I need the first link of a two-motor arm, 300 a year. It joins a motor shaft to an elbow 63 mm away.

Heights are from the shaft's end. The shaft is 5 mm thick with a 0.6 mm chamfer round its end and a flat 12 mm long, 2 mm from its axis, and comes up through a lid whose top is at -14. The lid has a curved slot, 8 mm from the axis, 3.4 mm wide and 2.3 mm deep; something on the link must run in it and end the swing.

The forearm is 6 mm thick, its middle at +1.3, and turns on flanged bearings 3 × 7 × 3 mm. Another link passes over at +10.

A second shaft stands 30 mm away in direction 0°, with a hub of 5.5 mm radius. This link swings from 107° to 335°, counted anticlockwise, and the lid's slot stops a 3 mm pin in those same two directions. At worst 9 N press vertically on the arm, 147 mm from the shaft.

The forearm must not droop, so it runs between two cheeks with a bearing in each. The link is 13.4 mm deep and its fork 6.4 mm wide, which leaves cheeks of 3.5 mm, and the bearings sit 12 mm apart.

The hub's 5 mm bore has a flat floor that lands on the shaft's end, so pushing the link home sets its height. An M3 set screw then bears on the flat. A 3 mm pin pressed into the hub's underside, 8 mm from the axis, runs in the lid's slot.

At 335° a straight beam, 10 mm wide, would pass the other hub by only 2 mm. I bow it 9 mm away, which makes that about 11 mm.

Three 6 mm holes save weight and leave 4 mm of metal across the beam. At the first, 9 × 128 = 1,150 N mm on 120 mm³ is about 10 MPa. It is milled aluminium, nickel plated.

The part in OpenSCAD (millimetres):

```openscad
// Left link. z = 0 is the hub's underside, 12 mm below the shaft's end, and x runs to the elbow.
// Values ending in _Z are heights over the bench, where the shaft's end is at 213.

$fn = 96;

TOWER_Z = 118;
TOWER_T = 5;
TOWER_H = 70;
LID_Z = TOWER_Z + TOWER_T + TOWER_H;
LINK = 63;
HUB_R = 5.5;
EYE_R = 6;
LINK_W = 10;
LINK_BOW = 9;
SET_SCREW_Z = 210;
SHAFT_L = 20;
STOP_R = 8;
STOP_SEAT = 2.98;
LEFT_HUB_Z = 201;
LEFT_LINK_Z = 207.6;
ARM_TOP = 221;
CHEEK = 3.5;
FORK_L = 16;
METAL_SEAT = 6.99;

low = LEFT_LINK_Z - LEFT_HUB_Z;
top = ARM_TOP - LEFT_HUB_Z;
bow_r = (pow(LINK / 2, 2) + pow(LINK_BOW, 2)) / (2 * LINK_BOW);
bow_angle = asin(LINK / 2 / bow_r);
bow_steps = 48;
eps = 0.01;

// Point at fraction t of the bow, moved outwards by side.
function bow(t, side = 0) =
    let (a = bow_angle * (2 * t - 1), r = bow_r + side)
    [LINK / 2 + r * sin(a), bow_r - LINK_BOW - r * cos(a)];

// Rounds the inside corners of a sketch, as a cutter leaves them.
module blend(radius) {
    offset(r = -radius) offset(delta = radius) children();
}

module hub() {
    hull()
        for (x = [0, 2 * STOP_R / 3])
            translate([x, 0]) circle(HUB_R);
}

module plan() {
    difference() {
        blend(3.2) {
            polygon(concat(
                [for (i = [0 : bow_steps]) bow(i / bow_steps, LINK_W / 2)],
                [for (i = [bow_steps : -1 : 0]) bow(i / bow_steps, -LINK_W / 2)]
            ));
            hub();
            translate([LINK, 0]) circle(EYE_R + 1);
        }
        for (t = [0.3, 0.45, 0.6])
            translate(bow(t)) circle(3);
    }
}

// Shaft bore, set screw and stop pin of a link whose hub ends at bottom; the bore's flat floor stands on the shaft's end.
module hub_holes(bottom, block_z) {
    deep = LID_Z + SHAFT_L - bottom;
    translate([0, 0, -eps]) {
        cylinder(r = 4.8 / 2, h = deep + eps);
        cylinder(r = 5 / 2, h = deep - 0.5 + eps);
    }
    translate([STOP_R, 0, block_z - bottom - eps])
        cylinder(r = STOP_SEAT / 2, h = 9.5 + eps);
    translate([0, 0, SET_SCREW_Z - bottom])
        rotate([0, -90, 0])
            cylinder(r = 3 / 2, h = HUB_R + 1);
}

difference() {
    union() {
        linear_extrude(height = low) hub();
        translate([0, 0, low])
            linear_extrude(height = top - low) plan();
    }
    translate([LINK - FORK_L, -20, low + CHEEK])
        cube([2 * FORK_L, 40, top - low - 2 * CHEEK]);
    translate([LINK, 0, -eps])
        cylinder(r = METAL_SEAT / 2, h = top + 2 * eps);
    hub_holes(LEFT_HUB_Z, LEFT_HUB_Z);
}
```
